Design the double gear that spins freely on a 2 mm steel axle in the middle of a small greased gear train, passing motion between two acetal gears that share a pin 12 mm away. Taking heights along the axle, the driving pinion has 12 teeth of module 0.5 with a profile shift of +0.3 and runs from -3.0 to 1.0 mm, with a ring of face teeth round its foot that rises to -1.95 mm and comes within 4.9 mm of this gear's axis, while the driven wheel has 32 unshifted teeth between 3.3 and 5.3 mm; a hub 4.4 mm across ends at -1.6 mm below, and another gear's face starts at 5.7 mm above. It turns at about 1,140 rpm with up to 0.009 N m, and 40,000 are needed a year.

The 12 mm centres settle the teeth. Against 12 teeth the large gear needs 36, and against 32 the small one needs 16. The large gear takes a shift of -0.3 to cancel its pinion's +0.3.

Nylon is the choice because both partners are acetal, and unlike plastics wear better together. Both gears come out of one injection mould.

The large gear spans -1.4 to 0.8 mm, all of it within the pinion's teeth. The small one runs on to 5.5 mm and covers the driven wheel's whole face. Its teeth carry 0.009/0.004 = 2.3 N at most.

A 5 mm collar stands 0.1 mm above the small teeth, so they never rub on the gear above. End play totals 0.3 mm. The bore is 2.1 mm, for free running on the axle. The underside is plain, which leaves room for the gates outside the narrow hub. They belong between 2.2 and 4.9 mm from the axis: farther out the face teeth pass 0.55 mm below, less end play, and could catch a gate's stub.

The model, in build123d:

```python
"""Idler gear. Turns freely on the output axle."""

import math
from build123d import *

UP = (0, 0, 1)
UNDER_Z = (Align.CENTER, Align.CENTER, Align.MAX)
PIN_D = 2
RUNNING = 0.2
FACE_GAP = 0.1
GEAR_BORE = PIN_D + RUNNING / 2
MODULE, SHIFT, BACKLASH = 0.5, 0.3, 0.12
Z_LARGE = 36
Z_IDLER = 16
IDLER_TOP = 5.5
IDLER_FACE = (-1.4, 0.8)
THRUST_R = 2.5


def polar(radius, angle):
    return (radius * math.cos(angle), radius * math.sin(angle))


def teeth(count, shift=0.0, gap_on_x=False):
    """Involute teeth of 20 degrees, with a tooth or a gap on the X axis."""
    pitch, pressure = MODULE * count / 2, math.radians(20)
    base, root, tip = pitch * math.cos(pressure), pitch + MODULE * (shift - 1.25), pitch + MODULE * (shift + (0.9 if count < Z_IDLER else 1))
    at_pitch = (MODULE * (math.pi / 2 + 2 * shift * math.tan(pressure)) - BACKLASH / 2) / (2 * pitch)

    def half(radius):
        angle = math.acos(min(base / radius, 1))
        return at_pitch + math.tan(pressure) - pressure - math.tan(angle) + angle

    start = max(base, root)
    flank = (start, (start + tip) / 2, tip)
    with BuildSketch() as wheel:
        with BuildLine():
            for k in range(count):
                middle, step = 2 * math.pi * (k + gap_on_x / 2) / count, 2 * math.pi / count
                for s in (1, -1):
                    ThreePointArc(*[polar(r, middle + s * half(r)) for r in flank])
                    if root < base:
                        Line(*[polar(r, middle + s * half(base)) for r in (root, base)])
                Line(polar(tip, middle - half(tip)), polar(tip, middle + half(tip)))
                Line(polar(root, middle + half(root)), polar(root, middle + step - half(root)))
        make_face()
    return wheel.sketch


def gear_blank(count, shift, span, gap_on_x=False):
    with BuildPart() as blank:
        with BuildSketch(Plane.XY.offset(span[0])):
            add(teeth(count, shift, gap_on_x))
        extrude(amount=span[1] - span[0], dir=UP)
    return blank.part


with BuildPart() as gear:
    add(gear_blank(Z_LARGE, -SHIFT, IDLER_FACE))
    add(gear_blank(Z_IDLER, 0, (IDLER_FACE[1], IDLER_TOP)))
    with Locations((0, 0, IDLER_TOP + FACE_GAP)):
        Cylinder(THRUST_R, FACE_GAP, align=UNDER_Z)
    Hole(GEAR_BORE / 2, depth=10)

result = gear.part
```
